The monitor on a sewer crew's trolley has a sheet-metal rain hood with a level roof. The crew lays pens, gloves and a torch on it, and they slide off and scratch the paint. A soft, grippy rest is wanted.
- Roof: painted aluminium, flat over 174 mm front to back and 240 mm across, with bent edges along both sides.
- The rest stays on the roof when the hood is swung up, and must not reach over the bent edges.
- It carries only light hand-held things, and adds no weight worth noting.
- Sun, rain, cold, and a hose at the end of the day.
- Quantity: 30 a year.

Grip and softness both point to rubber, and a place in the sun points to EPDM, which stands ozone and weather better than nitrile.

A flat strip is enough. It is cut by laser from 1.5 mm sheet, so there is no mould or die to pay for at this quantity. The thin sheet lies flat on the paint, can be glued over its whole face, and weighs about 15 g.

It measures 190 x 44 mm. Laid across the roof, it ends 25 mm short of the bent edge on each side, so the glue joint stays on flat metal. The corners are rounded to 2 mm, because a sharp corner is where a glued strip starts to peel.

CAD program (build123d, mm):

```python
"""Hood pad."""

from functools import cache
from build123d import *

Z = Vector(0, 0, 1)
ON_FLOOR = (Align.CENTER, Align.CENTER, Align.MIN)
HOOD_PAD = (44, 190, 1.5)


def drill(holes):
    for hole in holes:
        r = hole.core / 2
        with Locations(Plane(hole.at, z_dir=hole.along)):
            Cylinder(r, hole.depth, align=ON_FLOOR, mode=Mode.SUBTRACT)
            if hole.thread:
                Cylinder(hole.d / 2, hole.thread, align=ON_FLOOR, mode=Mode.SUBTRACT)
            if hole.sink:
                Cone(hole.sink / 2, r / 2, hole.sink / 2 - r / 2, align=ON_FLOOR, mode=Mode.SUBTRACT)
            if not (hole.flat or hole.reamed):
                with Locations((0, 0, hole.depth)):
                    Cone(r, 0, 0.6 * r, align=ON_FLOOR, mode=Mode.SUBTRACT)


def flat_plate(blank, t, holes=()):
    with BuildPart() as plate:
        extrude(blank, t, dir=Z)
        drill(holes)
    return plate.part


def hood_pad_blank():
    with BuildSketch() as blank:
        RectangleRounded(*HOOD_PAD[:2], 2)
    return blank.sketch


@cache
def make_hood_pad():
    return flat_plate(hood_pad_blank(), HOOD_PAD[2])


result = make_hood_pad()
```
